- Front half of a robot's head: covers a depth camera and gives the robot its face. 100 a year.
- Datum: the middle of the head's tilt axis; distances ahead, sideways and up.
- Camera: 104 × 30 mm, centred 22 up, front at 68 ahead. Three lens barrels of 26.2, 22.2 and 26.2 mm, 34 apart, end at 73 ahead.
- Frame plate behind the camera: front face 46 ahead. Screws come through it from behind, 62 to each side, 22 up.
- Rear half: meets this one 5 ahead of the axis; its screws come from behind, 78 to each side, 22 up.
- Neck: 78 wide, its front 30 ahead, its top 15 below the axis. The tilt servo and its holder stand up from it into the head, to 10 above the axis, 13 ahead and 38 to one side. The head tilts 35° up and down over it.
- Handling loads only; indoors, wiped clean. No screws may show on the face.

A shell with deep bosses, wanted 100 times a year, doesn't pay for a mould. I print it in PA12 with 2.5 mm walls and paint it.

It is 183 mm wide. The face is at 74 mm, 1 mm ahead of the lenses, so they are guarded. Its openings of 27, 23 and 27 mm leave 0.4 mm round each barrel.

All screws come from behind. Two bosses end at 46 mm, where they seat on the frame plate and set the face's distance from the lenses. Two longer ones end at the seam and take the rear half's screws. Each has a 2.3 mm hole, 12 mm deep, in which a 2.9 mm screw cuts its own thread.

The floor is open from 43 mm back and 82 mm wide. With the head tilted fully down, that edge still passes about 3.5 mm in front of the neck.

CAD program (CadQuery, mm):

```python
"""Head front."""

import cadquery as cq

PRINT_WALL = 2.5
NECK_BOX = (78, 60, 60)
HEAD_WIDE, HEAD_FACE, HEAD_BACK, HEAD_LOW, HEAD_EAVES, HEAD_TOP, HEAD_ROOF, HEAD_SEAM = 183, -74, 44, -3, 47, 66, (134, 50), -5
LENS_Z, LENS_PITCH, LENS_HOLES, HEAD_PLATE_Y, HEAD_BOSSES = 22, 34, (27, 23, 27), -46, (62, 78)


def brick(x, y, z):
    """A box between pairs of coordinates."""
    size = [abs(b - a) for a, b in (x, y, z)]
    return cq.Workplane("XY").box(*size).translate(tuple(sum(pair) / 2 for pair in (x, y, z)))


PILOT_HOLE = {2.2: 1.7, 2.9: 2.3}  # for screws that form their own thread


def head_form(wall):
    deep, middle = HEAD_BACK - HEAD_FACE, (HEAD_BACK + HEAD_FACE) / 2
    sections = [
        cq.Sketch()
        .rect(size[0] - 2 * wall, size[1] - 2 * wall)
        .vertices()
        .fillet(corner - wall)
        .moved(cq.Location((0, middle, z)))
        for z, size, corner in (
            (HEAD_LOW + wall, (HEAD_WIDE, deep), 9),
            (HEAD_EAVES - 0.6 * wall, (HEAD_WIDE, deep), 9),
            (HEAD_TOP - wall, (HEAD_ROOF[0] + 1.4 * wall, HEAD_ROOF[1] + 1.4 * wall), 12),
        )
    ]
    form = cq.Workplane("XY").placeSketch(*sections).loft(ruled=True)
    if not wall:
        # the level rings at the floor, eaves and roof
        form = form.edges().filter(lambda e: abs(e.startPoint().z - e.endPoint().z) < 1e-4).fillet(3)
    return form


result = (
    head_form(0)
    .cut(head_form(PRINT_WALL))
    .cut(brick(
        (-NECK_BOX[0] / 2 - 2, NECK_BOX[0] / 2 + 2),
        (HEAD_PLATE_Y + 3, HEAD_BACK - PRINT_WALL - 0.5),
        (HEAD_LOW - 1, HEAD_LOW + PRINT_WALL + 1),
    ))
    .intersect(brick((-HEAD_WIDE, HEAD_WIDE), (2 * HEAD_FACE, HEAD_SEAM), (-20, 2 * HEAD_TOP)))
)

# screw bosses, inner pair then outer pair
for x, end in zip(HEAD_BOSSES, (HEAD_PLATE_Y, HEAD_SEAM)):
    ends = cq.Workplane("XZ", origin=(0, end, LENS_Z)).rarray(2 * x, 1, 2, 1)
    bosses = ends.circle(9 / 2).extrude(end - (HEAD_FACE + 1))
    pilots = (
        cq.Workplane("XZ", origin=(0, end, LENS_Z))
        .rarray(2 * x, 1, 2, 1)
        .circle(PILOT_HOLE[2.9] / 2)
        .extrude(12)
    )
    result = result.union(bosses).cut(pilots)

# lens holes
for k, d in enumerate(LENS_HOLES, -1):
    result = result.cut(
        cq.Workplane("XZ", origin=(k * LENS_PITCH, HEAD_FACE + 4, LENS_Z)).circle(d / 2).extrude(5)
    )
```
